Crews in gloves open this door at a drone's tail to change the battery, and when shut it must press the battery home on its plug through a foam pad 6 mm thick. Taking the middle of the door's seat as datum, the 71 mm square battery stands 10 mm out, with a pull loop 20 mm wide and 32 mm high reaching 16 mm further; a 4 mm upright hinge pin lies 44 mm to the right and 4 mm aft, between lugs 24.6 mm apart; and an M4 thread lies 50 mm to the left, for a captive screw with an 8 mm ferrule and a 16 mm knob. It should open 120 degrees and stop against the wall beside the seat, which lies 3 mm further forward; it works in rain and dust, and 150 are made a year.

The battery sticks out past the seat, so the door has to be a shallow tray. Its pocket is 74 mm square, 1.5 mm clear of the battery all round, and 14.5 mm deep. The battery fills 10 mm of that and leaves 4.5 mm for the 6 mm pad, which is squeezed by 1.5 mm and pushes the plug home. A hood in the middle, 28 mm deep inside, covers the pull loop with 2 mm to spare.

Sintered PA12 gives tray, hood and hinge knuckle in one piece without a mould. Walls are 2 mm; the tongue that carries the screw is 5 mm thick, and its hole is reamed to 7.9 mm so that the 8 mm ferrule holds by its press fit.

The 24 mm knuckle turns freely on the pin in a 4.3 mm bore. A heel beside it comes flat against the wall at 120 degrees, so the stop does not load the tray's edge.

CAD program (FreeCAD, mm):

```python
"""Battery door. Hinged on the right, with a hood over the pack's pull loop; deep enough to let the pack sit aft, where it balances the camera at the drone's nose. Z points aft."""

import math
import FreeCAD as App
import Part
from FreeCAD import Vector

NYLON_PRESS = 0.1
WALL = 2
SHELL_PLAY = 0.3
BOX_REAR = 100
PACK_L = 155
PACK_W = 71
PACK_FRONT = -42
PACK_REAR = PACK_FRONT + PACK_L
LOOP_W, LOOP_H, LOOP_OUT = 20, 32, 16  # the pack's pull loop
DOOR_Y = 103
DOOR_T = 5
DOOR_SCREW = 50
DOOR_PLAY = 1.5
PAD_GAP = 4.5
HINGE_X = -44
KNUCKLE_D = 8
KNUCKLE_L = 24
HINGE_PIN_D = 4
DOOR_SWING = 120
HINGE_Y = DOOR_Y + KNUCKLE_D / 2
FERRULE_D = 8
KNOB_D = 16
FERRULE_BORE = FERRULE_D - NYLON_PRESS


def block(x, y, z):
    """A box between two values on each axis."""
    return Part.makeBox(*(abs(b - a) for a, b in (x, y, z)), Vector(min(x), min(y), min(z)))


def rod(d, start, way, length):
    """A boss or a hole."""
    return Part.makeCylinder(d / 2, length, start, way)


def lead_in(d, start, way, size=0.5):
    """Chamfers the mouth of a hole."""
    return Part.makeCone(d / 2 + size, d / 2 - size, 2 * size, start, way)


def panel(w, h, r, height, bevel=0):
    """A block with rounded corners, standing on z = 0, its top edges bevelled."""
    solid = block((-w / 2, w / 2), (-h / 2, h / 2), (0, height))
    solid = solid.makeFillet(r, [e for e in solid.Edges if e.BoundBox.ZLength > height / 2])
    if bevel:
        solid = solid.makeChamfer(bevel, [e for e in solid.Edges if e.CenterOfMass.z > height - 0.01])
    return solid


Y = Vector(0, 1, 0)
Z = Vector(0, 0, 1)
NZ = Vector(0, 0, -1)

depth, room, hood = PACK_REAR + PAD_GAP - DOOR_Y, PACK_W + 2 * DOOR_PLAY, PACK_REAR + LOOP_OUT + 2 - DOOR_Y
r, swing = KNUCKLE_D / 2, math.radians(DOOR_SWING)

shell = panel(room + 2 * WALL, room + 2 * WALL, 5, depth + WALL, 1.5)
loop_hood = panel(LOOP_W + 8 + 2 * WALL, LOOP_H + 6 + 2 * WALL, 6, hood + WALL, 1.5)

# Screw tab
k = KNOB_D / 2
a, b = Vector(0, -k, 0), Vector(DOOR_SCREW, -k, 0)
c, d = Vector(DOOR_SCREW, k, 0), Vector(0, k, 0)
tab = Part.Face(Part.Wire([
    Part.LineSegment(a, b).toShape(),
    Part.Arc(b, Vector(DOOR_SCREW + k, 0, 0), c).toShape(),
    Part.LineSegment(c, d).toShape(),
    Part.LineSegment(d, a).toShape(),
])).extrude(Vector(0, 0, DOOR_T))

# Hinge knuckle
hinge = Vector(HINGE_X, -KNUCKLE_L / 2, r)
arm = block((HINGE_X, 0), (-KNUCKLE_L / 2, KNUCKLE_L / 2), (0, KNUCKLE_D))
knuckle = rod(KNUCKLE_D, hinge, Y, KNUCKLE_L)

# The heel, as (x, z) from the hinge while the door is open, then bears on the box's rear wall.
heel = [(0, 0), (-r - 2, BOX_REAR - HINGE_Y), (-r - 5, BOX_REAR - HINGE_Y), (-r - 5, 0)]
points = [
    hinge + Vector(a * math.cos(swing) + b * math.sin(swing), 0, -a * math.sin(swing) + b * math.cos(swing))
    for a, b in heel
]
heel_solid = Part.Face(Part.makePolygon(points + points[:1])).extrude(Vector(0, KNUCKLE_L, 0))

door = shell.multiFuse([loop_hood, tab, arm, knuckle, heel_solid]).removeSplitter()

for tool in (
    panel(room, room, 3, depth),
    panel(LOOP_W + 8, LOOP_H + 6, 4, hood),
    rod(HINGE_PIN_D + SHELL_PLAY, hinge, Y, KNUCKLE_L),
    rod(FERRULE_BORE, Vector(DOOR_SCREW, 0, 0), Z, DOOR_T),
    lead_in(FERRULE_BORE, Vector(DOOR_SCREW, 0, DOOR_T), NZ),
):
    door = door.cut(tool)

result = door.removeSplitter()
Part.show(result)
```
